We need the outer skin of a survey drone's round body, 60 a year. It keeps out weather and carries canopy and aerials; an inner frame takes the flight loads.

Datum: where six arm axes cross, 60° apart from +x; z up, nose at -y.

- Arm sockets: 61 mm sleeves from radius 263 to 281 mm, then a 69 mm collar.
- Frame: 318 mm across, lowered in from above. It stands on the floor's inside, z -52, at x ±56, on M4 posts.
- Spacers, 10 mm thick, pass the floor at (±119, ±19), (±151, ±19), (±76, -93.6) and (±59, -140.3).
- Canopy seal: 362 to 378 mm across, at z 70.
- Openings: 14 mm at (0, -90); 6.5 mm at (±152, -52); 7.2 mm in the tail at y 228; 5 mm from above for aerial leads at (±255, 0) and (0, -211); 6 mm for lamps at (±206, -75), z 18; air, under separate rain hoods, at azimuths 30, 150, 210 and 330°.

Expect -10 to 45 °C and damp.

A hollow form with six mouths, lightly loaded and made 60 times a year, suits rotational moulding in PA6: one simple tool and no seam. The wall is 2 mm. Hatch and mouths are routed open afterwards.

Nylon grows about 0.9 % in damp heat, or 2.5 mm at the mouths. Each stub therefore ends at radius 278, 3 mm short of the collar. Its 65 mm bore leaves 2 mm round the sleeve for a foam seal. The spacers pass through 13 mm holes, and only the two posts at x ±56 hold the skin, so it floats elsewhere.

The 330 mm hatch passes the 318 mm frame and leaves a ledge out to 380 mm under the canopy's seal. The stubs flare from 69 to 92 mm toward the body. Three 10 mm vents open at each of the four azimuths.

The part in build123d (millimetres):

```python
"""Body shell."""

import functools
import math
from collections import namedtuple
from build123d import *

CUT, BOTH = Mode.SUBTRACT, Mode.INTERSECT
STANDING = (Align.CENTER, Align.CENTER, Align.MIN)
UP = (0, 0, 1)
DOWN = (0, 0, -1)
LEFT = (-1, 0, 0)
FORE = (0, -1, 0)
PITCH = {2: 0.4, 2.5: 0.45, 3: 0.5, 4: 0.7}
Holes = namedtuple("Holes", "at along d depth kind blind", defaults=("drill", False))


def polar(r, angle):
    return r * math.cos(math.radians(angle)), r * math.sin(math.radians(angle))


def corners(x, y):
    return [(x, y), (-x, y), (-x, -y), (x, -y)]


def level(points, z):
    return [(x, y, z) for x, y in points]


ROTOR_R = 750
WALL = 2
BELLY, LEDGE, NOSE, HATCH_D = -54, 70, 228, 330
BODY_ROWS = [(BELLY, 192, 182, 198), (-46, 211, 196, 215), (-30, 231, 208, 231), (-5, 241, 213, 238),
             (18, 238, 213, 233), (38, 226, 209, 221), (56, 208, 201, 206), (LEDGE, 190, 190, 190)]
STUB_D, STUB_END, STUB_STRAIGHT, STUB_ROOT, STUB_ROOT_D = 69, 278, 19, 195, 92
NOSE_PANEL, PANEL_DEPTH, PANEL_FLARE = [(58, -36), (82, -15), (82, 3), (58, 25)], 28, 8  # half its outline
HOOD_ANGLES = [210, 330, 30, 150]
TOWER_R = 233
PUCK_Y = -217
LAMP_ANGLES, LAMP_R, LAMP_Z, LAMP_TILT = [(200, 16), (340, -16)], 219.1, 18, 8
WHIPS = [(152, -52), (-152, -52)]
HUB_R = 135
HUB_L = 40
HUB_FLANGE = 8
HUB_PATTERN = corners((HUB_L - HUB_FLANGE) / 2, 19)
BELLY_POSTS = [(56, 0), (-56, 0)]


def hub_screws(stations, pattern=HUB_PATTERN):
    """Where the screws of those hub blocks stand, seen from above."""
    return [polar(math.hypot(HUB_R + x, y), 60 * k + math.degrees(math.atan2(y, HUB_R + x))) for k in stations for x, y in pattern]


PAYLOAD_POSTS = hub_screws([4], HUB_PATTERN[::2]) + hub_screws([5], HUB_PATTERN[1::2])
BELLY_SPACERS = hub_screws([0, 3]) + PAYLOAD_POSTS  # legs and payload are bolted to the blocks, metal on metal
GIMBAL_Y = -90
LEAD_HOLE = 14
LAMPS = [Rot(0, 0, angle) * Pos(LAMP_R, 0, LAMP_Z) * Rot(0, 0, skew) * Rot(0, 90 - LAMP_TILT, 0) for angle, skew in LAMP_ANGLES]


def spot(place, point=(0, 0, 0)):
    return [round(v, 3) for v in (place * Pos(*point)).position]


def way(place, direction=UP):
    return [round(v, 6) for v in (place * Pos(*direction)).position - place.position]


BELLY_HOLES = [Holes(level(BELLY_POSTS, BELLY), UP, 5.5, WALL + 1), Holes(level(BELLY_SPACERS, BELLY), UP, 13, WALL + 1),  # room for the nylon to swell
               Holes(level(WHIPS, BELLY), UP, 6.5, WALL + 1), Holes([(0, GIMBAL_Y, BELLY)], UP, LEAD_HOLE, WALL + 1)]
SHELL_HOLES = [*(Holes([spot(Rot(0, 0, a), (214, y, 36)) for y in (-20, 0, 20)], way(Rot(0, 0, a), LEFT), 10, 12) for a in HOOD_ANGLES),  # vents
               *(Holes([spot(lamp, (0, 0, 2))], way(lamp, DOWN), 6, 12) for lamp in LAMPS),
               Holes([(s * (TOWER_R + 22), 0, 38) for s in (1, -1)], DOWN, 5, 9), Holes([(0, PUCK_Y + 6, 55)], DOWN, 5, 14),  # antenna leads
               Holes([(0, NOSE, 0)], FORE, 7.2, WALL + 1)]  # arming switch


def drill(*sets):
    """Holes in the piece being built. Blind tapped and reamed ones have their pilot below them."""
    for holes in sets:
        with Locations(*[Plane(tuple(mouth), z_dir=tuple(holes.along)) for mouth in holes.at]):
            Cylinder(holes.d / 2, holes.depth, align=STANDING, mode=CUT)
            if holes.blind and holes.kind in ("tap", "ream"):
                Cylinder(pilot(holes) / 2, holes.depth + 1.5, align=STANDING, mode=CUT)


def pilot(holes):
    return round(20 * (holes.d - {"tap": PITCH.get(holes.d), "ream": 0.2}.get(holes.kind, 0))) / 20


def disc(d, z0, z1, at=((0, 0),), mode=Mode.ADD):
    with Locations(*level(at, z0)):
        Cylinder(d / 2, z1 - z0, align=STANDING, mode=mode)


def inset(rows, wall):
    """The body's rows, one wall further in."""
    inner = []
    for k, (z, *radii) in enumerate(rows):
        below, above = rows[max(k - 1, 0)], rows[min(k + 1, len(rows) - 1)]
        lift = wall * ((k == 0) - (k == len(rows) - 1))
        slopes = [(b - a) / (above[0] - below[0]) for a, b in zip(below[1:], above[1:])]
        inner.append((z + lift, *(r + s * lift - wall * math.hypot(1, s) for r, s in zip(radii, slopes))))
    return inner


@functools.cache
def body_form(wall=0, end=STUB_END):
    """The dome with its nose panel and six flared stubs; with a wall, the room inside it."""
    with BuildPart() as stub:
        with BuildSketch(Plane.XZ):
            with BuildLine():
                neck, root = (STUB_END - STUB_STRAIGHT, wall - STUB_D / 2), (STUB_ROOT, wall - STUB_ROOT_D / 2)
                Polyline(root, (STUB_ROOT, 0), (end, 0), (end, neck[1]), neck)
                TangentArc(neck, root, tangent=(-1, 0))
            make_face()
        revolve(axis=Axis.X)
    with BuildPart() as panel:
        for depth in (0, PANEL_DEPTH):
            with BuildSketch(Plane.XZ.offset(NOSE + 1 - depth)) as outline:
                Polygon(*NOSE_PANEL, *[(-x, z) for x, z in NOSE_PANEL[::-1]], align=None)
                fillet(outline.vertices(), 12)
                offset(amount=(depth - 1) * PANEL_FLARE / PANEL_DEPTH - wall * math.hypot(1, PANEL_FLARE / PANEL_DEPTH))
        loft(ruled=True)
    with BuildPart() as form:
        for z, arm, side, nose in inset(BODY_ROWS, wall):
            with BuildSketch(Plane.XY.offset(z)):
                with BuildLine():
                    points = [polar(r, 90 + 30 * k) for k, r in enumerate([nose, arm, side, arm, side, arm] * 2)]
                    tangents = [Vector(-y, x) * math.pi / 6 for x, y in points]
                    add(Edge.make_spline([Vector(p) for p in points], tangents, periodic=True, parameters=list(range(13)), scale=False))
                make_face()
        loft()
        add(panel.part)
        Box(2 * ROTOR_R, 2 * (NOSE - wall), ROTOR_R, mode=BOTH)
        with PolarLocations(0, 6):
            add(stub.part)
    return form.part


with BuildPart() as shell:
    add(body_form())
    add(body_form(WALL, STUB_END + 1), mode=CUT)
    disc(HATCH_D, LEDGE - 2 * WALL, LEDGE + 1, mode=CUT)
    drill(*BELLY_HOLES, *SHELL_HOLES)

result = shell.part
```
